The yoke carries the alternating flux round the outside of a valve's coil. Zero is the coil's centre: X along its axis, Z up, in mm.

- The wound bobbin is 25.34 long and 23.2 across.
- A tube and core, 10 across, pass along the axis through both ends of the coil. The flux enters them there.
- Two insulating nylon sleeves for the leads, 4.58 x 2.98, pass down through the top at X 6, Y ±5.75. They are pressed in, with 0.08 of grip. They may lie either way.
- The earth blade's tail, 2.2 x 0.8, is soldered in at X -8, Y 0.

Nylon is moulded over it all, 35.5 long, at least 25.4 wide, and from Z 20.5 down to -14. Sealing recesses take 2.8 at each end, and an M3 insert takes the top 5. Leave at least 1.5 of plastic elsewhere.

Keep as much iron as you can. Yearly quantity: 30,000.

Flux needs a short, closed way of soft iron from one end of the coil to the other. A strip of DC01 bent to a U gives this in one stamping, zinc plated against rust.

The legs stand 25.34 mm apart and hold the bobbin. Between it and the sealing recesses there is room for 2.28 mm of steel, and I use all of it; the yoke is then 29.9 mm long. At 22 mm wide it keeps at least 1.7 mm of plastic on each side. Its back lies at Z 15.5, under the M3 insert, and its feet end at Z -11.5 with 2.5 mm of cover.

The leg holes are 10.2 mm, so only 0.1 mm of air lies between steel and tube.

The lead slots, 4.5 x 2.9 mm to grip their sleeves, lie along the flux. They leave (22 - 2 x 2.9) x 2.28 = 37 mm² of iron; turned across, they would leave 30 mm². A 2.3 mm hole takes the earth blade's tail. The tail is 2.34 mm over its corners, so they bite lightly and hold the blade for soldering.

CAD program (CadQuery, mm):

```python
"""Yoke."""

import math
import cadquery as cq

COIL_L = 35.5
COIL_TOP = 20.5
COIL_BORE = 10.2
COVER = 2.8
NUT_INSERT_L = 5
YOKE_T, YOKE_W, YOKE_BEND, YOKE_FOOT = 2.28, 22, 1.2, -11.5
YOKE_L, YOKE_TOP = COIL_L - 2 * COVER, COIL_TOP - NUT_INSERT_L
EARTH_HOLE = 2.3
LEAD_T = 0.5
LEAD_SLOT_L, LEAD_SLOT_W = 4.5, 2.9  # they lie along the flux, to leave it iron
BOBBIN_L = YOKE_L - 2 * YOKE_T
POLES, EARTH = [(6, -5.5), (6, 5.5)], (-8, 0)
LEAD_SLOTS = [(x, y + math.copysign(LEAD_T / 2, y)) for x, y in POLES]  # each round a tail and its lead

foot = cq.Workplane("XY", origin=(0, 0, YOKE_FOOT))
inside = (
    foot.box(BOBBIN_L, YOKE_W, YOKE_TOP - YOKE_T - YOKE_FOOT, centered=(True, True, False))
    .edges("|Y and >Z")
    .fillet(YOKE_BEND)
)
bore = cq.Workplane("YZ").circle(COIL_BORE / 2).extrude(COIL_L / 2, both=True)

yoke = (
    foot.box(YOKE_L, YOKE_W, YOKE_TOP - YOKE_FOOT, centered=(True, True, False))
    .edges("|Y and >Z")
    .fillet(YOKE_BEND + YOKE_T)
    .cut(inside)
    .cut(bore)
    .faces(">Z")
    .workplane(origin=(0, 0, YOKE_TOP))
    .pushPoints(LEAD_SLOTS)
    .slot2D(LEAD_SLOT_L, LEAD_SLOT_W)
    .cutBlind(-YOKE_T)
    .faces(">Z")
    .workplane(origin=(0, 0, YOKE_TOP))
    .pushPoints([EARTH])
    .hole(EARTH_HOLE)
)

result = yoke
```
